Design the front half of a toy walking robot's body, 100,000 a year, which meets the back half on a flat upright seam and takes 50 N from a child leaning on the head. With x from the centre, z from the floor and depth from the seam, it shares these with the back: a 17 mm neck whose 22 × 1.4 mm flange, with flats 19 mm apart across x, lies under z = 161.2; shoulder stubs on z = 148, 11.3 mm at x = 35, with a 15.4 mm flange just inside that bearing, and 7.6 mm at x = 25; and 19 mm hip drums orbiting 4 mm about z = 97, where fingers need 12 mm above. Each leg's neck rises through the waist's floor at x = 16.6 to 28.3 and comes up to 15 mm deep, and each crank sweeps a 15.2 mm circle about z = 97 where it leaves the pelvis. It also meets a 4 mm gearbox peg (z = 122.4, tip at depth 24.4), a receiver board (screws at ±19, 145.5; depth 16.7), an oval lamp window at z = 143, closing screws at (±19.2, 152.8) and (0, 80.5), and 2.6 mm trim pegs at (±28, 131), (±28, 142), (±25.4, 157.2), (0, 129), (0, 109.6) and (±8.4, 90.6).

Everything that passes through the body crosses the seam, so I make each bearing and seat as a half-round notch there. Neck and arms are then laid in, and the back half traps them without screws of their own. At this volume the shell is injection moulded in ABS with a 1.5 mm wall; the core forms the hollow and all the notches.

Each shoulder has two bearings, one in the side wall and one in a 1.4 mm partition about 9 mm further in, so the arm can't tilt. 

Above each hip a niche rises to 97 + 4 + 9.5 + 12.3 = 122.8 mm, which leaves a finger its 12 mm when the drum is at its highest.

Posts of 4.5 mm rise to the seam for the closing screws, and shorter ones carry the board. A socket takes the gearbox peg. The trim's 2.7 mm holes all run straight forward, in the direction in which the mould opens.

CAD program (CadQuery, mm):

```python
"""Torso front."""

import math
import cadquery as cq

FRONT, SIDE, TOP = cq.Plane.XZ(), cq.Plane.YZ(), cq.Plane.XY()
LEFT, RIGHT = 1, -1
ORIGIN = (0, 0)
WALL = 1.5
DRAFT = 1
BOSS_DRAFT = 0.6
PAST = 1.2  # how far a shell's hollow runs past its seam
GLUE_GAP = 0.05
PLAY = 0.1  # a side, on moulded pivots and seats
LEAD_IN = 0.3
PEG_D = 2.6
PEG_HOLE = PEG_D + 2 * GLUE_GAP
PILOT_D = 1.8
PILOT_MOST = 14
POST_D = 4.5
CHEST = [(11, 123.6, 14), (23, 120, 14), (29.3, 108.6, 0), (32.6, 109, 0), (36.4, 123, 30), (37.2, 150, 60), (36.6, 170, 0)]
CHEST_PROFILE = [(-20, 95), (26, 95), (30, 127, 60), (30, 148.5, 22), (12.5, 162.5, 14), (-20, 163.4)]
CHEST_BOW, CHEST_EDGE = 42, 1.4  # the chest is turned about an upright line this far behind the seam
CHEST_DEPTH = 32
WAIST = [(30.6, 102, 0.8), (31.5, 130, 0)]
WAIST_PROFILE = [(-20, 95), (22.5, 95), (24, 135), (-20, 135)]
WAIST_BOW = 48
FLANK = [(32.4, 109.4, 0), (33.4, 118, 0)]  # joins the hollows of waist and chest
PELVIS = [(8.2, 74.2, 3), (14.6, 85, 3), (15.3, 101, 12), (18.5, 111, 20), (26, 126, 0), (22, 130, 0)]
PELVIS_DEPTH = 25.2
PELVIS_EDGE = 1
GROIN_TOP, GROIN_BOTTOM, GROIN_SET_BACK = 85, 73, 7.5
GROIN_BAR, GROIN_BAR_Z = (10, 2.2), 79
BELLY = [(9.6, 103.6, 3.5), (22, 127, 0)]
BELLY_DEPTH, BELLY_SLOPE = 27.4, 35
COLLAR_ROWS = [(149, 20.5, 27.6, 9.5, 13), (163.6, 18, 18, 8, 11)]  # height, half width, depth, bevel across and deep
COLLAR_SET_BACK = 1.3  # of the hollow's foot, behind the sloping front
CRANK_HOLE_D = 16.6
NECK_D = 17
NECK_FLANGE_FLATS = 19
NECK_FLANGE_T = 1.4
NECK_SEAT_Z = 161.2
TORSO_SCREWS = [(19.2, 152.8), (-19.2, 152.8), (0, 80.5)]  # the upper two are driven from inside the back half's cell bay
RIB_DEPTH = 31.8
PARTITION_X, PARTITION_BOTTOM = (24.2, 25.6), 141
WIRE_D, WIRE_SLOT, WIRE_SLOT_DEPTH, WIRE_SLOT_Z = 0.9, 1.4, 11.4, 154.6  # 28 AWG; the slots narrow to grip it
CLIP_X, CLIP_BOTTOM, CLIP_SLOT_Z = (14.4, 15.6), 155.6, 158.2
PANEL_PEGS = [(28, 131), (28, 142)]
PAD_PEG = (25.4, 157.2)
LENS_Z = 143
LENS_W = 21.6
LENS_H = 13
LENS_SEAT = 1.2
BEZEL_PEGS = [(0, 129)]
BELLY_PEGS = [(0, 109.6)]
BELT_PEGS = [(8.4, 90.6), (-8.4, 90.6)]
SHOULDER_Z = 148
STUB_D = 11.3
BEARING_X = 34.2
JOURNAL_D = 7.6
JOURNAL_PLAY = 0.05
CRANK_Z = 97
THROW = 4
HIP_D = 19
ARCH_D = HIP_D + 2 * THROW + 1.2
ARCH_WALL_X, NICHE_X, NICHE_HALF, NICHE_CORNER, NICHE_POCKET_Z = 29, 30.4, 16, 6, 113
NICHE_TOP = CRANK_Z + THROW + HIP_D / 2 + 12.3
NECK_SLOT, NECK_SLOT_DEPTH = (15.8, 29.1, 98, 104.5), 15.3  # in the floor of the waist
CRANK_AT = (0, CRANK_Z)
CASE_HALF = 11
CASE_PEG_Z, CASE_PEG_TIP = 122.4, 24.4
CASE_PEG_D, SOCKET_D, SOCKET_L = 4, 6.4, 2.6
BOARD_T = 1.2
RECEIVER_DEPTH = 15.5
RECEIVER_SCREWS, RECEIVER_REST = [(19, 145.5), (-19, 145.5)], (32.5, 40, 132.8, 134)


def slope(degrees):
    return math.tan(math.radians(degrees))


def both_sides(half):
    """The corners of a symmetric outline, from those of its right half."""
    return [*half, *[(-u, *rest) for u, *rest in reversed(half) if u]]


def oblong(width, height, radius=0, at=ORIGIN):
    return [(at[0] + i * width / 2, at[1] + j * height / 2, radius) for i, j in ((1, -1), (1, 1), (-1, 1), (-1, -1))]


def span(u0, u1, v0, v1, radius=0):
    return oblong(abs(u1 - u0), abs(v1 - v0), radius, ((u0 + u1) / 2, (v0 + v1) / 2))


def outline(corners, inset=0):
    """A flat face through corners (u, v, radius), moved inward by inset."""
    if sum(a[0] * b[1] - b[0] * a[1] for a, b in zip(corners, corners[1:] + corners[:1])) < 0:
        corners = corners[::-1]
    points = [cq.Vector(corner[0], corner[1], 0) for corner in corners]
    turns = []
    for k, corner in enumerate(corners):
        come, go = (points[k] - points[k - 1]).normalized(), (points[(k + 1) % len(points)] - points[k]).normalized()
        point = points[k] + cq.Vector(-come.y - go.y, come.x + go.x, 0) * (inset / (1 + come.dot(go)))
        if len(corner) < 3 or not corner[2]:
            turns.append([point])
            continue
        radius = max(corner[2] - math.copysign(1, come.cross(go).z) * inset, min(corner[2], 0.45))
        half_turn = come.getAngle(go) / 2
        middle = point + (go - come).normalized() * (radius / math.cos(half_turn) - radius)
        reach = radius * math.tan(half_turn)
        turns.append([point - come * reach, middle, point + go * reach])
    edges = []
    for before, turn in zip(turns[-1:] + turns, turns):
        edges.append(cq.Edge.makeLine(before[-1], turn[0]))
        if len(turn) == 3:
            edges.append(cq.Edge.makeThreePointArc(*turn))
    return cq.Face.makeFromWires(cq.Wire.assembleEdges(edges))


def oval(width, height, at=ORIGIN, inset=0):
    """A wide oval of four arcs."""
    a, b = width / 2, height / 2
    small = 1.2 * b * b / a if a > 1.25 * b else 0.85 * b
    large = ((a - small) ** 2 + b * b - small * small) / (2 * (b - small))
    way = cq.Vector(a - small, large - b, 0).normalized()
    u, v = a - small + way.x * (small - inset), way.y * (small - inset)
    a, b = a - inset, b - inset
    arcs = [((u, -v), (a, 0), (u, v)), ((u, v), (0, b), (-u, v)), ((-u, v), (-a, 0), (-u, -v)), ((-u, -v), (0, -b), (u, -v))]
    edges = [cq.Edge.makeThreePointArc(*[cq.Vector(at[0] + x, at[1] + y, 0) for x, y in arc]) for arc in arcs]
    return cq.Face.makeFromWires(cq.Wire.assembleEdges(edges))


def prism(plane, face, start, end, draft=DRAFT, edge=0):
    """A face drawn out from one depth to another, narrowing by draft, its far edge rounded."""
    solid = cq.Solid.extrudeLinear(face, cq.Vector(0, 0, end - start), draft)
    if edge:
        solid = cq.Workplane(obj=solid).faces(">Z").edges().fillet(edge).val()
    return solid.moved(cq.Location(plane) * cq.Location((0, 0, start)))


def rib(x0, x1, z0, z1, start, end, draft=BOSS_DRAFT):
    """A rectangular bar from one depth to another, widening by draft."""
    width, height, growth = abs(x1 - x0), abs(z1 - z0), 2 * (end - start) * slope(draft)
    return (
        cq.Workplane("XZ", origin=((x0 + x1) / 2, -start, (z0 + z1) / 2))
        .rect(width, height)
        .workplane(offset=end - start)
        .rect(width + growth, height + growth)
        .loft(ruled=True)
        .val()
    )


def rod(plane, at, diameter, start, end, draft=0):
    """A round bar from one depth to another; it has its diameter at the start and narrows by draft."""
    base, length = plane.toWorldCoords((*at, start)), end - start
    if draft:
        return cq.Solid.makeCone(diameter / 2, diameter / 2 - length * slope(draft), length, base, plane.zDir)
    return cq.Solid.makeCylinder(diameter / 2, length, base, plane.zDir)


def cup(face, depth, inset=0, edge=0):
    """One half of a split body, from the seam to its depth; with an inset it is the hollow, and runs past the seam."""
    return prism(FRONT, face, -PAST if inset else 0, depth - inset, edge=edge)


def bevelled(u0, u1, depth, across, deep, radius=0.8, draft=DRAFT):
    """The section of a half shell with bevelled shoulders."""
    lean = (depth - deep) * slope(draft)
    return [(u0, 0), (u0 + lean, depth - deep, radius), (u0 + across, depth, radius), (u1 - across, depth, radius), (u1 - lean, depth - deep, radius), (u1, 0)]


def lofted(rows, inset=0):
    """One half of a split body through rows (place, section); its two ends lean in for draft."""
    wires = []
    for k, (place, section) in enumerate(rows):
        end = (k == 0) - (k == len(rows) - 1)
        drop = inset + PAST if inset else 0
        section = [(section[0][0], -drop), *section[1:-1], (section[-1][0], -drop)]
        up = (FRONT.zDir + FRONT.yDir * (end * slope(DRAFT))).normalized()
        station = cq.Plane(cq.Vector(0, 0, place + end * inset), FRONT.xDir, FRONT.xDir.cross(up))
        wires.append(outline(section, inset).outerWire().moved(cq.Location(station)))
    return cq.Solid.makeLoft(wires, True)


def common(first, other):
    return max(first.intersect(other).clean().Solids(), key=lambda solid: solid.Volume())


def together(shapes):
    return cq.Workplane().newObject(list(shapes))


def depth_to(body, at):
    """The depth at which a line from the seam leaves the body."""
    x, z = at
    line = cq.Edge.makeLine(cq.Vector(x, 0, z), cq.Vector(x, -60, z))
    return max(-vertex.Y for vertex in line.intersect(body).Vertices())


def pilot(at, mouth, end):
    """A tapered pilot hole with its lead-in."""
    r = PILOT_D / 2
    profile = [(0, mouth - 1), (r + LEAD_IN, mouth - 1), (r + LEAD_IN, mouth), (r, mouth + LEAD_IN), (r - (end - mouth) * slope(BOSS_DRAFT), end), (0, end)]
    upright = cq.Plane(FRONT.toWorldCoords((*at, 0)), FRONT.yDir, FRONT.xDir)
    return cq.Workplane(upright).polyline(profile).close().revolve(360, (0, 0, 0), (0, 1, 0)).val()


def screw_posts(shell, spots, tip, within):
    """Posts that rise from the wall of a shell to their tip, cored toward the wall but 14 mm deep at most."""
    walls = [depth_to(within, at) for at in spots]
    posts = [common(rod(FRONT, at, POST_D, tip, wall + POST_D, -BOSS_DRAFT), within) for at, wall in zip(spots, walls)]
    pilots = [pilot(at, tip, tip + min(wall - tip - WALL, PILOT_MOST)) for at, wall in zip(spots, walls)]
    return shell.union(together(posts)).cut(together(pilots))


def flipped(spots):
    return [(-u, *rest) for u, *rest in spots]


def bowed(profile, bow, inset=0):
    """A side profile turned about an upright line on the far side of the seam."""
    upright = cq.Plane((0, bow, 0), (0, 1, 0), (1, 0, 0))
    face = outline([(-depth - bow, *rest) for depth, *rest in profile], inset).moved(cq.Location(upright))
    foot, head = cq.Vector(0, bow, 0), cq.Vector(0, bow, 1)
    return cq.Solid.revolve(face.rotate(foot, head, -85), 170, foot, head)


def collar_form(inset=0):
    set_backs = (COLLAR_SET_BACK * inset / WALL, 0)
    return lofted([(z, bevelled(-half, half, depth - back, *bevel)) for (z, half, depth, *bevel), back in zip(COLLAR_ROWS, set_backs)], inset)


def groin_slope(inset=0):
    run = GROIN_SET_BACK / (GROIN_TOP - GROIN_BOTTOM)
    corners = [(10, 60), (-PELVIS_DEPTH + run * (GROIN_TOP - 60), 60), (-PELVIS_DEPTH - run * 10, GROIN_TOP + 10), (-PELVIS_DEPTH - 10, 140), (10, 140)]
    return prism(SIDE, outline(corners, inset), -40, 40, 0)


def torso_body(inset=0):
    """Chest, waist, pelvis and collar, with the belly in front."""
    chest = common(cup(outline(both_sides(CHEST), inset), CHEST_DEPTH, inset), bowed(CHEST_PROFILE, CHEST_BOW, inset))
    if not inset:
        chest = chest.fillet(CHEST_EDGE, [e for e in chest.Edges() if e.geomType() == "BSPLINE" and abs(e.positionAt(0.5).x) > 33.5])
    waist = common(cup(outline(both_sides(WAIST), inset), CHEST_DEPTH, inset), bowed(WAIST_PROFILE, WAIST_BOW, inset))
    pelvis = common(cup(outline(both_sides(PELVIS), inset), PELVIS_DEPTH, inset, 0 if inset else PELVIS_EDGE), groin_slope(inset))
    panel = prism(FRONT, outline(both_sides(BELLY), inset / 2), PELVIS_DEPTH - inset - 0.4, BELLY_DEPTH - inset, BELLY_SLOPE)
    sides = [common(cup(outline(both_sides(FLANK), inset), CHEST_DEPTH, inset), bowed(WAIST_PROFILE, WAIST_BOW, inset))] if inset else []
    return chest.fuse(waist, pelvis, collar_form(inset), panel, *sides).Solids()[0]


def both_hands(left):
    return [*left, *[tool.mirror("YZ") for tool in left]]


def torso_openings():
    """Notches in the seam for the legs' necks, the cranks, the shoulders and the neck."""
    slot = prism(FRONT, outline(span(*NECK_SLOT)), -1, NECK_SLOT_DEPTH)
    crank = rod(SIDE, CRANK_AT, CRANK_HOLE_D, CASE_HALF, NECK_SLOT[0] + 2)
    shoulder = rod(SIDE, (0, SHOULDER_Z), STUB_D + 2 * PLAY, BEARING_X - 1, 45)
    return [*both_hands([slot, crank, shoulder]), rod(TOP, ORIGIN, NECK_D + 2 * PLAY, NECK_SEAT_Z - 1, 170)]


def hip_arches():
    """The round arch in the waist's side wall, and the niche in the chest above it."""
    niche = outline(both_sides([(NICHE_HALF, CRANK_Z - 2), (NICHE_HALF, NICHE_TOP - 0.3, NICHE_CORNER), (0, NICHE_TOP)]))
    niche = common(prism(FRONT, outline(span(NICHE_X, 45, 90, 130)), -1, 20), prism(SIDE, niche, 20, 50, 0))
    return both_hands([rod(SIDE, CRANK_AT, ARCH_D, ARCH_WALL_X - 1, NICHE_X + 2), niche])


def inner_walls(shell, within, *sections, draft=BOSS_DRAFT):
    """Ribs that rise from the wall of a torso half to its seam, on both hands."""
    for hand in (LEFT, RIGHT):
        for x0, x1, z0, z1 in sections:
            shell = shell.union(together([common(rib(hand * x0, hand * x1, z0, z1, 0, RIB_DEPTH, draft), within)]))
    return shell


def wire_slots(across, z, depth):
    """A slot through a rib, on both hands; wires are pressed in from the seam, and the other half shuts it."""
    mouth, root = WIRE_SLOT / 2, WIRE_D / 2
    edge = [(1, mouth + LEAD_IN), (0, mouth + LEAD_IN), (-0.6, mouth), (-depth, root)]
    return both_hands([prism(SIDE, outline([*[(y, z + half) for y, half in edge], *[(y, z - half) for y, half in reversed(edge)]]), across[0] - 1, across[1] + 1, 0)])


def torso_shell(within):
    """The wall, the hip arches, the partitions, the shoulder bearings, the neck's seat and the gearbox's socket."""
    hollow, flats = torso_body(WALL), NECK_FLANGE_FLATS / 2 + PLAY
    shell = cq.Workplane(obj=torso_body()).cut(together([hollow]))
    shell = inner_walls(shell, within, (ARCH_WALL_X, 40, CRANK_Z, NICHE_TOP + WALL), draft=DRAFT)
    shell = inner_walls(shell, within, (BEARING_X, 40, SHOULDER_Z - 7, SHOULDER_Z + 7), (*PARTITION_X, PARTITION_BOTTOM, 170), (flats, flats + WALL, NECK_SEAT_Z - NECK_FLANGE_T, 170))
    seat = rib(-NECK_FLANGE_FLATS / 2 - 1, NECK_FLANGE_FLATS / 2 + 1, NECK_SEAT_Z, 170, 0, 30)
    shell = shell.union(together([common(seat, within)]))
    pocket = common(prism(FRONT, outline(span(NICHE_X + 0.4, 45, NICHE_POCKET_Z, NICHE_TOP - 0.4)), -1, 30), hollow)
    journal = rod(SIDE, (0, SHOULDER_Z), JOURNAL_D + 2 * JOURNAL_PLAY, PARTITION_X[0] - 1, PARTITION_X[1] + 1)
    arches = hip_arches()
    for tools in (torso_openings(), both_hands([pocket, journal]), arches[::2], arches[1::2]):
        shell = shell.cut(together(tools))
    at, mouth = (0, CASE_PEG_Z), CASE_PEG_TIP - SOCKET_L
    socket = common(rod(FRONT, at, SOCKET_D, mouth, depth_to(within, at) + 0.5, -BOSS_DRAFT), within)
    return shell.union(together([socket])).cut(together([rod(FRONT, at, CASE_PEG_D + PLAY, mouth - 1, CASE_PEG_TIP + PLAY)]))


def trim_holes(within):
    spots = [*PANEL_PEGS, *flipped(PANEL_PEGS), PAD_PEG, *flipped([PAD_PEG]), *BEZEL_PEGS, *BELLY_PEGS, *BELT_PEGS]
    return [rod(FRONT, at, PEG_HOLE, depth_to(within, at) - 3, 35) for at in spots]


def make_torso_front():
    within = torso_body(WALL / 2)
    shell = torso_shell(within)
    bar_depth = PELVIS_DEPTH - (GROIN_TOP - GROIN_BAR_Z) * GROIN_SET_BACK / (GROIN_TOP - GROIN_BOTTOM)
    bar = prism(FRONT, outline(oblong(*GROIN_BAR, 1, (0, GROIN_BAR_Z))), bar_depth - 1.2, bar_depth + 2, 0)
    shell = shell.union(together([common(bar, groin_slope(-0.6))]))
    shell = screw_posts(shell, TORSO_SCREWS, 0, within)
    shell = screw_posts(shell, RECEIVER_SCREWS, RECEIVER_DEPTH + BOARD_T, within)
    shell = shell.union(together(both_hands([common(rib(*RECEIVER_REST, RECEIVER_DEPTH + BOARD_T, 30), within)])))
    shell = inner_walls(shell, within, (*CLIP_X, CLIP_BOTTOM, 170))
    shell = shell.cut(together([*wire_slots(PARTITION_X, WIRE_SLOT_Z, WIRE_SLOT_DEPTH), *wire_slots(CLIP_X, CLIP_SLOT_Z, WIRE_SLOT_DEPTH)]))
    shell = shell.cut(together([prism(FRONT, oval(LENS_W, LENS_H, (0, LENS_Z), LENS_SEAT), 22, 32, 0)]))
    return shell.cut(together(trim_holes(within)))


result = make_torso_front()
```
